Wall between a compressor's machine room and fan plenum. Datum: front face, cabinet centre (y, plus toward the service door), deck (z); mm.

- Side panels: y ±299. Roof underside: z 714. The minus-y panel's rims need 18 mm below z 6 and above 684.
- M6 screws: deck, 15 behind, y −260/30/260; roof, 13.5 in front, y ±190; both sides, 16 behind, z 15/675.
- Fan: y −130, z 165; ring bore 257, starting 5 behind.
- Parts 120 across come out at y −130, z 442; that opening's lid has M6 screws on a 126 square.
- Cooler, 5 kg, behind: M6 at z 696, y −220/−100/20/140; 24 mm stubs at z 669, y 197/232.
- M12 switch: y 262, z 560. Grommets for 22 mm holes: z 45, y 95/245.
- Door latch: cam face y 266.5, z 345, swinging in from below; must pull tight.

Warm, oily air. 1,500 yearly.

This wall needs many holes and folded edges, which suits one laser-cut and folded sheet. Galvanised steel DX51D, 1.5 mm thick, needs no paint in oily air.

The flanges are 27 mm deep. Those at the foot and sides fold backward to meet their screws. The top one folds forward, which leaves the cooler's side clear. Clinch nuts go where screws come from outside.

The fan's eye is 250 mm. It is smaller than the ring's 257 mm bore, so the sheet covers the ring's edge and less air slips back round it.

A 135 mm hole passes the 120 mm parts and leaves sheet for the lid's screws. The stubs get 26 mm holes, 1 mm clear all round.

The latch works directly on the sheet. Its slot is wide where the cam enters and narrows along a slope, which draws the door shut without a separate keeper.

CAD program (CadQuery, mm):

```python
"""Partition. Parts the machine room from the fan's plenum."""

import cadquery as cq

M12 = (12, 1)
CLEAR = {3: 3.4, 4: 4.5, 5: 5.5, 6: 6.6, 8: 9, 10: 11}
CLINCH = {3: (4.2, 6.3, 1.5), 4: (5.4, 7.9, 2), 5: (6.4, 8.7, 2), 6: (8.75, 11, 4)}
LENGTH, HEIGHT = 630, 955
WIDTH = 600
END, SIDE = LENGTH / 2, WIDTH / 2
DECK = 240
ROOF_H = 25
FRAME_T = 1.5
PANEL_T = 1
EAVE = HEIGHT - ROOF_H
WALL_H, CEILING = EAVE - DECK, HEIGHT - PANEL_T
MID_Z = DECK + WALL_H / 2
FRAME_RIM = 27
FRAME_X, PARTITION_X = -283, 129  # faces toward the front
FRAME_NOTCH = (18, 6)
SIDE_SCREW_X, SIDE_SCREW_ZS = 145, (MID_Z - 330, MID_Z + 330)
LATCH_GRIP = END + FRAME_X + FRAME_T
CAM_L = 42
CAM_W = 18
KEEPER_W = 9
KEEPER_LEAD = 6
DOOR_SWITCH = (262, 800)
SHAFT_Y = -130
MOTOR_Z = 405
CENTRES = 277
AIREND_Z = MOTOR_Z + CENTRES
PULLEY_COVER_SIZE, PULLEY_HATCH_D = 150, 135  # the hatch passes belt, puller, pulley and seal cover
FAN_EYE = 250
VESSEL_Y = 150
DIP_AT = (24, 47)
PIPE_YS = (DIP_AT[1], 82)
COOLER_Z = 909
CORE_END = 180
CORE_L = 440
STUB_D = 24
STUB_RISE = 5
CHEEK_SCREWS = (120, 32)
STUBS = [(VESSEL_Y + y, COOLER_Z) for y in PIPE_YS]
GROMMET_D = 22
PLENUM_GROMMETS = [(y, 285) for y in (95, 245)]  # for the supply cable, and for that of the door switch
SCREW_IN = 15  # from a fold to the screws in its flange
ROOF_SCREW_YS = (-190, 190)
FOOT_SCREW_YS = (-260, 30, 260)
COOLER_SCREWS = [
    (CORE_END - CORE_L / 2 + (k - 1.5) * CHEEK_SCREWS[0], COOLER_Z - STUB_RISE + CHEEK_SCREWS[1])
    for k in range(4)
]
COVER_SCREW = (PULLEY_COVER_SIZE - 24) / 2
COVER_SCREWS = [(SHAFT_Y + u * COVER_SCREW, AIREND_Z + v * COVER_SCREW) for u in (-1, 1) for v in (-1, 1)]


def flange(origin, back, up, length):
    """A flange folded toward up, centred on origin; back points from the fold into the sheet."""
    t, h = FRAME_T, FRAME_RIM
    normal = cq.Vector(*back).cross(cq.Vector(*up))
    return (
        cq.Workplane(cq.Plane(origin=origin, xDir=back, normal=normal))
        .moveTo(3 * t, 0)
        .lineTo(2 * t, 0)
        .tangentArcPoint((0, 2 * t), relative=False)
        .lineTo(0, h)
        .lineTo(t, h)
        .lineTo(t, 2 * t)
        .tangentArcPoint((2 * t, t), relative=False)
        .lineTo(3 * t, t)
        .close()
        .extrude(length / 2, both=True)
    )


def wall_holes(spots, d):
    """Cutters through the wall at (y, z) in the cabinet."""
    return cq.Workplane("YZ", origin=(0, 0, -DECK)).pushPoints(spots).circle(d / 2).extrude(FRAME_T)


# A wall across the cabinet from deck to roof, notched for the side panel's rims
inner, low, high = SIDE - FRAME_NOTCH[0], FRAME_NOTCH[1], WALL_H - FRAME_NOTCH[1]
rim_y, top = SIDE - PANEL_T, CEILING - DECK
bend = 2 * FRAME_T

part = (
    cq.Workplane("YZ")
    .polyline([
        (-inner, bend),
        (rim_y - bend, bend),
        (rim_y - bend, top - bend),
        (-inner, top - bend),
        (-inner, high),
        (bend - rim_y, high),
        (bend - rim_y, low),
        (-inner, low),
    ])
    .close()
    .extrude(FRAME_T)
    .union(flange((0, -rim_y, WALL_H / 2), (0, 1, 0), (1, 0, 0), high - low))
    .union(flange((0, rim_y, WALL_H / 2), (0, -1, 0), (1, 0, 0), high - low))
    .union(flange((0, 0, 0), (0, 0, 1), (1, 0, 0), 2 * inner))
    .union(flange((FRAME_T, 0, top), (0, 0, -1), (-1, 0, 0), 2 * inner))
)

part = (
    part.cut(wall_holes([(SHAFT_Y, MOTOR_Z)], FAN_EYE))
    .cut(wall_holes([(SHAFT_Y, AIREND_Z)], PULLEY_HATCH_D))
    .cut(wall_holes(STUBS, STUB_D + 2))
    .cut(wall_holes(PLENUM_GROMMETS, GROMMET_D))
    .cut(wall_holes([DOOR_SWITCH], M12[0] + 0.5))
)

# its slope draws the service door onto the seal
keeper = (
    cq.Workplane("YZ", origin=(0, SIDE - LATCH_GRIP, WALL_H / 2))
    .polyline([
        (-KEEPER_W, -CAM_L),
        (KEEPER_LEAD, -CAM_L),
        (KEEPER_LEAD, 12 - CAM_L),
        (0, -3),
        (0, CAM_W),
        (-KEEPER_W, CAM_W),
    ])
    .close()
    .extrude(FRAME_T)
    .edges("|X and (not (<Z or >Z))")
    .fillet(10)
    .edges("|X and (<Z or >Z)")
    .fillet(2)
)
part = part.cut(keeper)

# Screw holes: partition foot, cooler
foot_holes = (
    cq.Workplane("XY")
    .pushPoints([(SCREW_IN, y) for y in FOOT_SCREW_YS])
    .circle(CLEAR[6] / 2)
    .extrude(FRAME_T)
)
part = part.cut(foot_holes).cut(wall_holes(COOLER_SCREWS, CLEAR[6]))

# Clinch nut holes: both sides, roof middle, pulley cover
side_holes = (
    cq.Workplane("XZ", origin=(0, 0, -DECK))
    .pushPoints([(SIDE_SCREW_X - PARTITION_X, z) for z in SIDE_SCREW_ZS])
    .circle(CLINCH[6][0] / 2)
    .extrude(SIDE, both=True)
)
roof_holes = (
    cq.Workplane("XY", origin=(0, 0, top))
    .pushPoints([(FRAME_T - SCREW_IN, y) for y in ROOF_SCREW_YS])
    .circle(CLINCH[6][0] / 2)
    .extrude(-FRAME_T)
)
part = part.cut(side_holes).cut(roof_holes).cut(wall_holes(COVER_SCREWS, CLINCH[6][0]))

result = part
```
